The hood of a rental cleaning robot locks at the nose with a turning hook. This part holds the pin that the hook catches.

Datum: the shelf's top, on the centre line, in the plane where the pin's shoulder seats. x points to the tail.
- Pin: a shoulder screw 8 × 16 mm, level along x and pointing to the nose, 71 mm above the shelf. Its M6 thread is 11 mm long and takes a nut behind.
- The hook bears on the pin 12.6 mm ahead of the datum.
- The shelf has two M5 nuts, at x = 21.5 and y = ±9.
- People pull up on the locked hood with 150 N.
- Room: 28 mm ahead of the datum to the hood, 42 mm behind it to the battery's strap, and 20 mm to the sides.
- Damp air, some drips.

Yearly quantity: 200.

The pin needs an upright face and the nuts a level one, so the part is an angle. It is laser cut from 3 mm stainless 304 and folded once. That leaves nothing to rust under a hood that is often opened wet.

The part is 34 mm wide. Its upright rises to 81 mm, 10 mm above the pin's 6.4 mm hole, which lets the shoulder seat on the face. The foot runs back under the hood with two 5.5 mm holes for the M5 screws.

The foot is the weak place, because the pull acts 12.6 + 21.5 = 34 mm ahead of its screws. That makes 150 N × 34 mm = 5.1 Nm. In the section through both holes 23 mm of width is left, with a section modulus of 34.5 mm³. The stress is 148 MPa, against about 205 MPa at yield.

The part in FreeCAD (millimetres):

```python
"""Strike. x = 0 is the middle of the upright's sheet, 1.5 mm behind the datum."""

import math
import FreeCAD as App
import Part
from FreeCAD import Vector

LOCK_Z = 483
PIN_DROP = 24
TUBE = 25
RAIL_Z = 360
SHELF_Z, SHELF_T = RAIL_Z + TUBE, 3
TOP_Z = SHELF_Z + SHELF_T
SIDES = (-1, 1)


def folded(t, r, width, start, corner, end):
    """Sheet t thick along an L-shaped middle line, with a bend of inner radius r."""
    x0, z0 = corner[0] - t / 2, corner[1] - t / 2
    x1, z1 = x0 + t, z0 + t
    cx, cz = x1 + r, z1 + r
    y = -width / 2
    k = math.sqrt(0.5)

    def pt(x, z):
        return Vector(x, y, z)

    def bend(radius, a, b):
        return Part.Arc(a, pt(cx - radius * k, cz - radius * k), b).toShape()

    def line(a, b):
        return Part.LineSegment(a, b).toShape()

    profile = Part.Wire([
        line(pt(start[0], z0), pt(cx, z0)),
        bend(r + t, pt(cx, z0), pt(x0, cz)),
        line(pt(x0, cz), pt(x0, end[1])),
        line(pt(x0, end[1]), pt(x1, end[1])),
        line(pt(x1, end[1]), pt(x1, cz)),
        bend(r, pt(x1, cz), pt(cx, z1)),
        line(pt(cx, z1), pt(start[0], z1)),
        line(pt(start[0], z1), pt(start[0], z0)),
    ])
    return Part.Face(profile).extrude(Vector(0, width, 0))


STRIKE_X, STRIKE_T = -536, 3
STRIKE_BOLTS = [(STRIKE_X + 20, s * 9) for s in SIDES]

t, h = STRIKE_T, LOCK_Z - PIN_DROP - TOP_Z
p = folded(t, t, 34, (30, t / 2), (0, t / 2), (0, h + 10))
holes = [Part.makeCylinder(6.4 / 2, 10, Vector(-5, 0, h), Vector(1, 0, 0))]
holes += [Part.makeCylinder(5.5 / 2, 6, Vector(x - STRIKE_X, y, -1)) for x, y in STRIKE_BOLTS]

result = p.cut(holes)
Part.show(result)
```
